Seen from behind, the damper of a prosthetic knee moves in an opening of the leg's cover. The gap beside it is wide enough for a fingertip, and one guard on each side is to narrow it. That makes 600 a year.

Heights are from the damper's lower pivot, widths from the leg's middle plane.

- The damper's rear cap has flat sides at 18 mm, and the guards are glued to them. The flat is about 6 mm wide at height 72 and 18 mm wide at height 25, where it also lies further back.
- The cover's opening is widest, 31 mm from the middle, between heights 41 and 57. Its edge lies further back than the cap's flat, by 8 mm at height 41 and 5 mm at height 57.
- No gap there may admit a 12 mm test finger.
- In deep knee bend the damper swings forward towards frame walls at 24.5 mm, and the guard must pass between them.
- It meets knocks, water and dirt.
- Left and right should be one stock item.

The bare gap is 31 - 18 = 13 mm, so a 12 mm finger gets in. The frame walls allow the guard to stand out by less than 6.5 mm. I let it rise to 5.5 mm, which keeps 1 mm of clearance. It leaves 31 - 23.5 = 7.5 mm of gap, seen from straight behind.

At a slant a strip 11 mm wide that thins out towards its upper end wouldn't keep the finger out. The cover's edge would lie 12 mm behind its crest at height 41 and 7 mm at height 57, so √(12² + 8²) = 14.4 mm and √(7² + 10²) = 12.2 mm would stay open. Nor would a guard just as wide as the cap's flat do: in deep bend the damper carries it 4 mm forward, and √(12² + 7.5²), about 14 mm, would be open at height 41.

So the guard keeps its full height up to its upper end, and its crest reaches 2 to 4 mm further back than the flat. With the leg straight, the cover's edge lies 5 mm behind the crest at height 41 and 3 mm at height 57, and √(5² + 7.5²) = 9.0 mm and √(3² + 7.5²) = 8.1 mm stay open. In deep bend it lies up to 8 mm behind at both heights, and √(8² + 7.5²) = 11.0 mm stays open. Between these heights the finger stays out.

Further down it still gets in: the opening's lower edge, at height 22, lies 15 mm behind the cap even with the leg straight, and no guard on the cap's sides can close that. So I ask the cover's designer to raise this edge to height 40, where it lies at most 11 mm behind the cap, even in deep bend.

To be symmetrical, the guard also reaches forward, up to 4 mm over the side of the damper's body, which is flush with the cap there. It is glued to the cap alone, so that the cap still comes off.

The guard is a tapered strip, 48 mm long. It starts 12 mm wide and 5.5 mm high, grows to 28 mm wide at the same height, and then narrows to 16 mm and falls to 3 mm high at its lower end, where it clears the ears of the damper's pivot. Its sides slope inward. Two notches, 3 mm wide, cut into each edge and leave a 5 mm rib between them. They are in both edges, so the strip is symmetrical and one shape serves left and right.

Sintered PA12, dyed black, takes knocks and needs no mould for so small a piece.

CAD program (CadQuery, mm):

```python
"""Side guard. X runs down the cap's side from the guard's upper end, at height 72, and leans back by 9.5 degrees; Z points outward from the cap's flat, 18 mm from the leg's middle plane."""

import cadquery as cq

SIDES = (1, -1)
GUARD = [(0, 6, 5.5), (40, 14, 5.5), (48, 8, 3)]  # along, half width, height; it reaches behind the cap's flat, to keep a finger out at a slant
GUARD_NOTCHES, GUARD_NOTCH = (30, 38), (3, 9)  # along; width, and the y at which they start; in both edges, so that one guard serves both sides


def both_sides(half):
    """Completes an outline that is symmetric about its second axis."""
    return [*half, *((-a, b) for a, b in reversed(half))]


def section(x, half, high):
    """The guard's outline at this distance along it."""
    points = both_sides([(half, 0), (half - high / 3, high)])
    return cq.Wire.makePolygon([cq.Vector(x, y, z) for y, z in points], close=True)


guard = cq.Workplane(obj=cq.Solid.makeLoft([section(*s) for s in GUARD], True))

width, start = GUARD_NOTCH
notches = (
    cq.Workplane("XY")
    .pushPoints([(x, s * (start + 15) / 2) for x in GUARD_NOTCHES for s in SIDES])
    .box(width, 15 - start, 8, centered=(True, True, False))
)

result = guard.cut(notches)
```
